Inside a robot's forearm a hollow shaft turns beside its belt pulley, right where two castings meet. One part is to support the shaft's bearing and line the castings up.

- Datum: the joint face between the castings.
- Elbow casting: a bore 70 mm across, 4.5 mm deep from the joint.
- Forearm casting: a bore 70 mm across, 6 mm deep, ending on a shoulder that leaves 64 mm open.
- Bearing: 30 × 42 × 7 mm, put in from the forearm side. It must not move toward the elbow.
- The shaft is 30 mm across at the bearing.
- The peak belt force is about 50 N, and the shaft turns at up to about 2,800 rpm.
- The part stays with the forearm when the joint is opened.
- 400 a year.

A single ring does both jobs: its outside spans the joint and its inside holds the bearing. Pilot and bearing seat are turned in one chucking, so the shaft is as true to the castings as the fits allow.

The ring is 69.96 mm across and 10 mm long. Six millimetres are bonded into the forearm, against its shoulder, and 4 mm stand out as a pilot for the elbow. The elbow's bore is 0.5 mm deeper, so the castings close on their faces and not on the ring.

The seat is 0.02 mm under the bearing's 42 mm, for a light press fit. Behind it a lip 3 mm thick reaches 2 mm inward. It stops the outer ring on the elbow side and leaves a 38 mm opening round the 30 mm shaft.

The loads are small, so 6061-T6 is strong enough, and it expands with the aluminium castings.

The model, in build123d:

```python
"""Bearing carrier. Z runs along the shaft toward the forearm; the joint face lies at Z = 89."""

from build123d import *

LEAD_IN = 0.5
SLIP = 0.04  # play of an h7 pilot
SEAT_GRIP = 0.02
CARRIER = 70
CARRIER_X = (85, 95)
ROLL_BEARING = ("6806", 30, 42, 7)


def turned(profile, at=Location()):
    """A profile of (radius, height) revolved about the Z of a frame."""
    with BuildPart() as part:
        with BuildSketch(Plane.XZ):
            with BuildLine():
                Polyline(*profile, close=True)
            make_face()
        revolve(axis=Axis.Z)
    return part.solid().moved(at)


def carrier_profile():
    (x0, x1), (_, _, outer, width), r, c = CARRIER_X, ROLL_BEARING, (CARRIER - SLIP) / 2, LEAD_IN
    seat = (outer - SEAT_GRIP) / 2
    return [(r - c, x0), (r, x0 + c), (r, x1 - c), (r - c, x1), (seat + c, x1), (seat, x1 - c), (seat, x1 - width), (outer / 2 - 2, x1 - width), (outer / 2 - 2, x0)]


profile = carrier_profile()

with BuildPart() as part:
    add(turned(profile))

result = part.part
```
